A G1 ball valve between a cleaner tank and the basin above it needs the same connecting piece at both ends, 6,000 a year, so that either joint can be undone by hand. From the end face of the neck it plugs into, the neck's 36 mm bore runs inward and seals on a 32 x 2.5 mm O-ring, and the valve's end lies 12 mm outward, with a G1 thread 16 mm deep; an M45 x 1.5 nut with a 36.5 mm hole and a lip 4 mm thick draws the piece against the neck, and must be in place before the valve. The lower piece also holds a dip tube of 28 mm outside and 26 mm inside diameter, the passage must be at least 20 mm wide, and the joint carries up to 830 N of basin weight and water-based cleaner at 0.5 bar.

One end must plug and seal, the other must screw in. Every outside surface is round, so the tail is turned from C360 brass, which cuts cleanly, takes solder and doesn't rust; nickel covers it.

The 35.8 mm spigot has a groove 32 mm in diameter. In the 36 mm bore that leaves 2 mm for a 2.5 mm ring, a squeeze of 20%. A 42.5 x 3 mm flange sits between neck and nut, so the nut only clamps and the ring does the sealing.

The nut's lip leaves 5 mm of barrel showing, too little for a spanner, and its 36.5 mm hole allows no larger hexagon. The drive is therefore inside: a broached hexagon for a 22 mm key, which also fits through the dip tube. The round bore through it is 22.5 mm, above the 20 mm required.

A 28.1 mm socket, 15 mm deep, takes the dip tube. A relief behind the G1 thread lets the shoulder seat on the valve.

CAD program (CadQuery, mm):

```python
"""Union tail."""

import math

import cadquery as cq

G1 = (33.249, 2.309)
RING_SEAT, RING_GROOVE = 32, (-8, -4.85)  # O-ring 32 x 2.5
SPIGOT = [(34.6, -12), (35.8, -10.5), (35.8, 0), (42.5, 0), (42.5, 3)]
TAIL_SEAT, TAIL_SOCKET, TAIL_RELIEF = 12, (28.1, -12, 3), (30, 12, 16)
TAIL_BORE, TAIL_KEY = 22.5, 22.2  # for a 22 mm hexagon key, which also passes through the dip tube
TAIL = SPIGOT + [(36, 3), (36, TAIL_SEAT), (G1[0], TAIL_SEAT), (G1[0], 25.5), (30.2, 27)]  # G1 to ISO 228, into the connector valve


def turned(outside):
    """A solid of revolution about z, from its outline."""
    points = [(0, outside[0][1])] + [(d / 2, z) for d, z in outside] + [(0, outside[-1][1])]
    return cq.Workplane("XZ").polyline(points).close().revolve(360, (0, 0, 0), (0, 1, 0))


def rod(d, z0, z1):
    return cq.Workplane("XY", origin=(0, 0, z0)).circle(d / 2).extrude(z1 - z0)


def groove(d, z0, z1):
    return cq.Workplane("XY", origin=(0, 0, z0)).circle(d / 2 + 10).circle(d / 2).extrude(z1 - z0)


def hexagon(flats, z0, z1):
    corners = flats / math.cos(math.pi / 6)
    return cq.Workplane("XY", origin=(0, 0, z0)).polygon(6, corners).extrude(z1 - z0)


result = (
    turned(TAIL)
    .cut(groove(RING_SEAT, *RING_GROOVE))
    .cut(groove(*TAIL_RELIEF))
    .cut(rod(*TAIL_SOCKET))
    .cut(rod(TAIL_BORE, 0, TAIL[-1][1]))
    .cut(hexagon(TAIL_KEY, 0, TAIL[-1][1]))
)
```
